The top plate closes the body of a 3 kg quadcopter and ties its four arms together. Measured from its centre, each arm fitting below has M2.5 threads on its diagonal at 71.5 and 93.5 mm, 15.5 mm to either side; M3 posts stand at (±73, ±9); and 1.5 mm thick wall panels at y = ±72.5 send up 6 mm wide tabs at x = ±18. A removable lid lies on top, held by M3 screws at (±39, ±39), and with the lid off the electronics must be in reach out to 48 mm from the centre. At full thrust each arm loads the plate with about 110 N in its plane. The drone flies outdoors in dry weather, and we need 300 low-cost plates a year.

The plate has to be light and cheap, so I rout it from 1.5 mm phenolic laminate; carbon would be stiffer but dearer.

A 104 mm square opening uncovers the electronics. That leaves a ring with at least 18 mm of material across it between the holes, where 110 N over 18 × 1.5 mm is only 4 MPa. At the opening's corners, tongues of 5.5 mm radius reach in to the lid screws. Each has a 4.2 mm hole for a press nut, as 1.5 mm of laminate holds no thread.

The four corners run out to 97 mm from the centre, which leaves about 2 mm of land round the outer arm screws. The middle of each side bulges to 77 mm to keep material outside the post holes and panel slots. The slots are 8 × 1.7 mm, so the tabs drop in. All four sides have them. There are also two spare 3.2 mm holes, a small front slot and two tie slots.

CAD program (build123d, mm):

```python
"""Top plate."""

import math
from build123d import *

CLEAR = {2: 2.4, 2.5: 2.7, 3: 3.2}
PLATE = 1.5
CORNER_R, CORNER_HALF = 97, 17.5
WAIST, WAIST_HALF = 74, 36
APRON, APRON_HALF = 77, 20
EDGE_R = 1.5
HATCH_HALF, HATCH_CORNER_R, HATCH_TIP_R, TONGUE_R = 52, 55, 2, 5.5
PRESS_NUT_HOLE = 4.2
TIE_SLOT, TIE_SLOT_AT = (9, 2.2), (-64, 7)
SPARE_HOLES, SPARE_HOLE_D = [(-8, 68), (8, 68)], 3.2
FRONT_SLOT, FRONT_SLOT_Y = (7, 3), -66
PANEL_Y = 72.5
TAB_X = 18
TAB_SLOT = (8, 1.7)
EAR_W = 24
DECK_SCREW = 39
ARM_ANGLES = (-45, 45, 135, 225)
PIVOT_R = 88
POST_INNER = -16.5
POST_OUTER = 5.5
POST_Y = 15.5
ROOT_POSTS = [(x, y) for x in (POST_INNER, POST_OUTER) for y in (-POST_Y, POST_Y)]
HIP_X = 72
RIBS_X = (-20.5, 1)
BRACKET_Y = 9
QUARTERS = (0, 90, 180, 270)


def turned(point, angle):
    """A point turned about the z axis."""
    c, s = math.cos(math.radians(angle)), math.sin(math.radians(angle))
    return (point[0] * c - point[1] * s, point[0] * s + point[1] * c, *point[2:])


def corners_of(width, depth):
    return [(x * width / 2, y * depth / 2) for x in (-1, 1) for y in (-1, 1)]


ROOT_SCREWS = [turned((PIVOT_R + x, y), a) for a in ARM_ANGLES for x, y in ROOT_POSTS]
INNER_RIB_SCREWS, SIDE_POSTS = (corners_of(2 * (HIP_X + x), 2 * BRACKET_Y) for x in RIBS_X)
DECK_SCREWS = corners_of(2 * DECK_SCREW, 2 * DECK_SCREW)


def body_outline():
    side = [(APRON, APRON_HALF), (WAIST, APRON_HALF + APRON - WAIST), (WAIST, WAIST_HALF), turned((CORNER_R, -CORNER_HALF), 45)]
    quarter = side + [(y, x) for x, y in reversed(side)]
    with BuildSketch() as outline:
        Polygon(*[turned(p, a) for a in QUARTERS for p in quarter], align=None)
        fillet(outline.vertices(), EDGE_R)
        with PolarLocations(0, 2, angular_range=180), Locations(*corners_of(2 * TAB_X, 2 * PANEL_Y)):
            SlotOverall(*TAB_SLOT, mode=Mode.SUBTRACT)
        with Locations(*ROOT_SCREWS):
            Circle(CLEAR[2.5] / 2, mode=Mode.SUBTRACT)
        with Locations(*SIDE_POSTS):
            Circle(CLEAR[3] / 2, mode=Mode.SUBTRACT)
    return outline.sketch


outline = body_outline()
with BuildSketch() as hatch:
    Rectangle(2 * HATCH_HALF, 2 * HATCH_HALF)
    with PolarLocations(HATCH_CORNER_R, 4, 45):
        Rectangle(EAR_W, EAR_W, align=(Align.MIN, Align.CENTER), mode=Mode.SUBTRACT)
    with Locations(*DECK_SCREWS):
        Circle(TONGUE_R, mode=Mode.SUBTRACT)
    tips = hatch.vertices().filter_by(lambda v: math.isclose(max(abs(v.X), abs(v.Y)), HATCH_HALF))
    others = hatch.vertices() - tips
    fillet(tips, HATCH_TIP_R)
    fillet([hatch.vertices().sort_by_distance(corner)[0] for corner in others], EDGE_R)
with BuildPart() as plate:
    extrude(outline, PLATE)
    extrude(hatch.sketch, PLATE, mode=Mode.SUBTRACT)
    with BuildSketch():
        with Locations(*DECK_SCREWS):
            Circle(PRESS_NUT_HOLE / 2)
        with Locations(*SPARE_HOLES):
            Circle(SPARE_HOLE_D / 2)
        with Locations((0, FRONT_SLOT_Y)):
            SlotOverall(*FRONT_SLOT)
        for side in (-1, 1):
            with Locations((TIE_SLOT_AT[0], side * TIE_SLOT_AT[1])):
                SlotOverall(*TIE_SLOT, rotation=-45 * side)
    extrude(amount=PLATE, mode=Mode.SUBTRACT)

result = plate.part
```
